Two identical keepers go on each hospital cart, so 800 a year. One holds a transport bolt, the other the docking hook of a second cart. Take the middle of the flat seat as datum: the keeper is held there by two M4 screws, 6 mm either side along the bolt's direction. The 10 mm bolt runs parallel to the seat, 18 mm off it, drops in from one end and stops 13 mm short of the middle; it pulls sideways with up to 250 N. The hook is 30 mm tall along that same direction and 24 mm wide. It reaches to within 6 mm of the seat, swings in from one side and must not slide out at the other. Both places are wiped with disinfectant and touched by hands.

Bolt and hook both need walls standing off a flat seat, so one folded pocket serves for both. It is 3 mm stainless 304, which needs no coating where steel rubs on it. It is laser-cut, folded and then tumbled, because hands reach it.

Two walls stand 34 mm apart inside, which clears the 30 mm hook, and rise 28 mm from the seat. Each has an 11 mm eye at 18 mm, with 1 mm of play for the bolt. The bolt's end passes through the nearer wall, where 250 N on 10 x 3 mm is only 8 MPa. A third wall closes one side and stops the hook; the other side stays open for it to swing in. The pocket is open in front, so by itself it wouldn't hold the hook against a straight pull off the seat, and the second cart could roll away. The docking keeper therefore gets a 10 x 50 mm stainless clevis pin through both eyes, put in after the screws, for the hook to close behind. A split pin keeps it in, with its legs bent close round it, because hands reach here. The pin leaves 12.5 mm to the seat and the hook reaches to within 6 mm, so the hook's designer is asked for a tip 6 mm thick at most. Gaps of 3 mm between the walls let all three fold up without touching. The third wall's two free corners are cut to the 4 mm radius that the other walls have: left square, they would stand 28 mm off the seat, and tumbling alone wouldn't make them safe for hands. The two 4.5 mm screw holes lie in the floor, within reach of a key from above.

CAD program (CadQuery, mm):

```python
"""Catch. A keeper with three walls: on the rail for the other cart's docking hook, on the boom for the stow bolt."""

import cadquery as cq

CLEAR = {2.5: 2.9, 3: 3.4, 4: 4.5, 5: 5.5, 6: 6.6, 8: 9}
CATCH_W = 26
CATCH_H = 40
CATCH_OUT = 28
CATCH_T = 3
CATCH_EYE = 11
CATCH_EYE_OUT = 18
SIDES = (-1, 1)

CATCH_HOLES = [(0, s * 6) for s in SIDES]

t, wall = CATCH_T, CATCH_W / 2 + 1.5 * CATCH_T

channel = (
    cq.Workplane("XY")
    .box(CATCH_W, CATCH_H, CATCH_OUT, centered=(True, True, False))
    .edges("|X and <Z").fillet(2 * t)
    .edges("|Y and >Z").fillet(4)
)
channel_inside = (
    cq.Workplane("XY", origin=(0, 0, t))
    .box(CATCH_W, CATCH_H - 2 * t, CATCH_OUT, centered=(True, True, False))
    .edges("|X and <Z").fillet(t)
)

third = (
    cq.Workplane("XY")
    .box(wall + t / 2, CATCH_H - 4 * t, CATCH_OUT, centered=(False, True, False))
    .edges("|Y and >X and <Z").fillet(2 * t)
    .edges("|X and >Z").fillet(4)  # the third wall's free corners
)
third_inside = (
    cq.Workplane("XY", origin=(-t, 0, t))
    .box(wall + t / 2, CATCH_H, CATCH_OUT, centered=(False, True, False))
    .edges("|Y and >X and <Z").fillet(t)
)

# for the stow bolt, or the clevis pin that the docking hook closes behind
eye = (
    cq.Workplane("XZ", origin=(0, CATCH_H / 2, CATCH_EYE_OUT))
    .circle(CATCH_EYE / 2)
    .extrude(CATCH_H)
)
screws = cq.Workplane("XY").pushPoints(CATCH_HOLES).circle(CLEAR[4] / 2).extrude(t)

result = (
    channel.cut(channel_inside)
    .union(third.cut(third_inside))
    .cut(eye)
    .cut(screws)
)
```
